A tractor pulls trailers by an eye that is pinned between two level jaws, one above the other. Both jaws are the same piece; twenty are needed a year.

- They are fixed to the flat rear face of a steel axle plate, which is the datum.
- The upright 30 mm pin stands 387 mm behind it, so that the eye lies behind the power take-off's stub, which ends at 307 mm.
- The jaws' inner faces are 56 mm apart, for an eye 50 mm thick.
- Peak pull is 34.6 kN, shared by both jaws. In a turn up to half of it acts sideways.
- The trailer also presses down with up to 3 kN, which may rest on the lower jaw alone.
- The drawbar must swing well to each side.
- Stones, mud and rough hitching.

The pull is easy. What sets the thickness is the trailer's weight, since it bends a flat jaw over its thin side. 3 kN at 387 mm makes 1.16 kNm. With 25.4 mm plate, 160 mm wide at the root, the section modulus is 160 x 25.4² / 6 = 17,200 mm³ and the stress 67 N/mm². Plate of half that thickness would see four times as much, too near yield for potholes.

Sideways, 17.3 kN on two jaws gives 3.35 kNm each. Over the 160 mm width that is only 31 N/mm².

So the jaw can narrow from 160 mm at the plate to 84 mm at its tip, where 40 mm radii let the drawbar swing. It ends 42 mm behind the pin's axis. The hole is 31 mm, loose enough to drop the pin in by hand. Both pieces are laser-cut from S355, welded on and painted.

The part in CadQuery (millimetres):

```python
"""Tow jaw, lying flat. y runs to the rear, and the axle plate's rear face lies at y = BACK_Y = 1193.1, not at the origin."""

import cadquery as cq

WHEELBASE = 2180
AXLE_Y = {"front": -WHEELBASE / 2, "rear": WHEELBASE / 2}
T19 = 19.05
T25 = 25.4
BEAM_IN = 65
BEAM_OUT = BEAM_IN + T19
BACK_Y = AXLE_Y["rear"] + BEAM_OUT + T19
TOW_Y = 1580
TOW_PIN_D = 30

outline = [(-80, BACK_Y), (80, BACK_Y), (42, TOW_Y + 42), (-42, TOW_Y + 42)]
thick = T25

result = (
    cq.Workplane("XY")
    .polyline(outline)
    .close()
    .extrude(thick)
    .edges("|Z")
    .edges(">Y")
    .fillet(40)
    .faces(">Z")
    .workplane(origin=(0, TOW_Y, 0))
    .hole(TOW_PIN_D + 1)
)
```
